We need a removable roof for a small classroom robot, 200 a year. It keeps children away from the cells, so it must need a tool to open, and its screws must stay with it when undone. Children also pick the robot up by it: 4.5 N.

Sizes in mm from the floor under the middle of the axle, y rearward, z up. The shell is 74 wide outside and 69.2 inside. Its front wall runs from y −86 to −83.6, and its rear wall's outer face is at y 38. The rim is at z 76 in front, rises at 24° to z 94, then runs level to the rear.

Inside the front wall are two catches at x ±28, 6 wide and 2.5 deep, with undersides rising at 45° from z 71. The rear wall has M3 threads at x ±26, z 88.5, opening rearward, in bosses that reach forward to y 32.

The cells reach z 78.4 between y −72 and −14. Used indoors, with no heat nearby.

Two screws at the rear and two hooks at the front hold this roof, so only one end needs a tool. The lid goes on a little to the rear and slides 3.5 mm down the slope, which carries the hooks under the catches. Lips 3 mm deep fit between the side walls with 0.2 mm of play a side.

A rear skirt, 4 mm thick and 13 mm high, hangs over the rear wall and takes the screws. Behind each hole is a 6 mm recess, 2.6 mm deep, for a washer that keeps the undone screw in place.

PLA is enough, since nothing warm is near. The lid prints standing on the skirt's flat back, so roof, lips and hooks all rise without supports. The roof is 3 mm thick where it is level and 2.7 mm on the slope, with a pocket 1.2 mm deep underneath to save weight. A fine groove crosses it just below the ridge.

CAD program (CadQuery, mm):

```python
"""Lid. The roof."""

from math import radians, tan
import cadquery as cq

BODY_W = 74
FOREHEAD_Z = 76
RIM_Z = 94
FACE_Y = -86
REAR_Y = 38
ROOF_ANGLE = 24
WALL = 2.4
INNER_X = BODY_W / 2 - WALL
RIDGE_Y = FACE_Y + (RIM_Z - FOREHEAD_Z) / tan(radians(ROOF_ANGLE))
LEAD_IN, SLIP = 0.4, 0.2  # chamfer at the mouth of a seat; play a side of a printed seat
M3_CLEAR = 3.4
LID_W, LID_T = 73, 3
SEAM_DROP, SEAM_D = 1.5, 0.6  # a fine line across the roof, under its ridge
LIP_W, LIP_H, SKIRT_H, SKIRT_T = 2, 3, 13, 4
LID_POCKET, LID_POCKET_W, LID_POCKET_Y = 1.2, 62, (-68, 31)  # lightens the roof from below
RETAINER_D = 6
RETAINER_ROOM = 2.6
LID_SCREW_X = 26
LID_SCREW_Z = 88.5
LID_BOSS_T = 6
CATCH_X = 28
CATCH_Z = 71
CATCH_W = 6
CATCH_OUT = 2.5
HOOK_T = 3
HOOK_L = 13


def roof(y):
    """The point of the sloping rim at y."""
    return y, FOREHEAD_Z + (y - FACE_Y) * tan(radians(ROOF_ANGLE))


back, top = REAR_Y + SKIRT_T, RIM_Z + LID_T
lip_y, lip_z = roof(FACE_Y + WALL + SLIP)
throat_y = lip_y + CATCH_OUT + SLIP

# sloping front, level rear and skirt
lid = (
    cq.Workplane("YZ")
    .polyline([(FACE_Y, FOREHEAD_Z), (RIDGE_Y, RIM_Z), (REAR_Y, RIM_Z), (REAR_Y, top - SKIRT_H), (back, top - SKIRT_H),
               (back, top), (RIDGE_Y, top), (FACE_Y, FOREHEAD_Z + LID_T)])
    .close()
    .extrude(LID_W / 2, both=True)
    .edges("|X").edges(">Y").chamfer(LEAD_IN)
)

seam_y, seam_z = roof(RIDGE_Y - SEAM_DROP / tan(radians(ROOF_ANGLE)))
lid = lid.cut(
    cq.Workplane("YZ").center(seam_y, seam_z + LID_T).circle(SEAM_D / 2).extrude(LID_W / 2, both=True)
)

front, rear = LID_POCKET_Y
ramp_y, ramp_z = roof(front + LID_T)
lid = lid.cut(
    cq.Workplane("YZ")
    .polyline([roof(front), (RIDGE_Y, RIM_Z), (rear, RIM_Z), (rear - LID_T, RIM_Z + LID_POCKET),
               (RIDGE_Y, RIM_Z + LID_POCKET), (ramp_y, ramp_z + LID_POCKET)])
    .close()
    .extrude(LID_POCKET_W / 2, both=True)
)

for side in (-1, 1):  # lips that locate it between the walls
    lid = lid.union(
        cq.Workplane("YZ")
        .workplane(offset=side * (INNER_X - SLIP - LIP_W / 2))
        .polyline([(lip_y, lip_z), (lip_y + LIP_W / 2, lip_z - LIP_H), (RIDGE_Y, RIM_Z - LIP_H),
                   (REAR_Y - LID_BOSS_T - LIP_H, RIM_Z - LIP_H), (REAR_Y - LID_BOSS_T, RIM_Z), (RIDGE_Y, RIM_Z)])
        .close()
        .extrude(LIP_W / 2, both=True)
    )

for side in (-1, 1):  # hooks that pass under the body's catches
    lid = lid.union(
        cq.Workplane("YZ")
        .workplane(offset=side * CATCH_X)
        .polyline([(lip_y, CATCH_Z - SLIP - HOOK_T), roof(lip_y + HOOK_L), roof(throat_y),
                   (throat_y, CATCH_Z + CATCH_OUT), (lip_y, CATCH_Z - SLIP)])
        .close()
        .extrude(CATCH_W / 2, both=True)
    )

# screw holes, with a seat for the retainer inside the skirt
lid = (
    lid.copyWorkplane(cq.Workplane("XZ", origin=(0, REAR_Y, 0)))
    .pushPoints([(side * LID_SCREW_X, LID_SCREW_Z) for side in (-1, 1)])
    .cboreHole(M3_CLEAR, RETAINER_D, RETAINER_ROOM, SKIRT_T)
    .edges("%CIRCLE")
    .filter(lambda e: abs(e.Center().y - REAR_Y) < 0.01)
    .chamfer(LEAD_IN)
)

result = lid
```
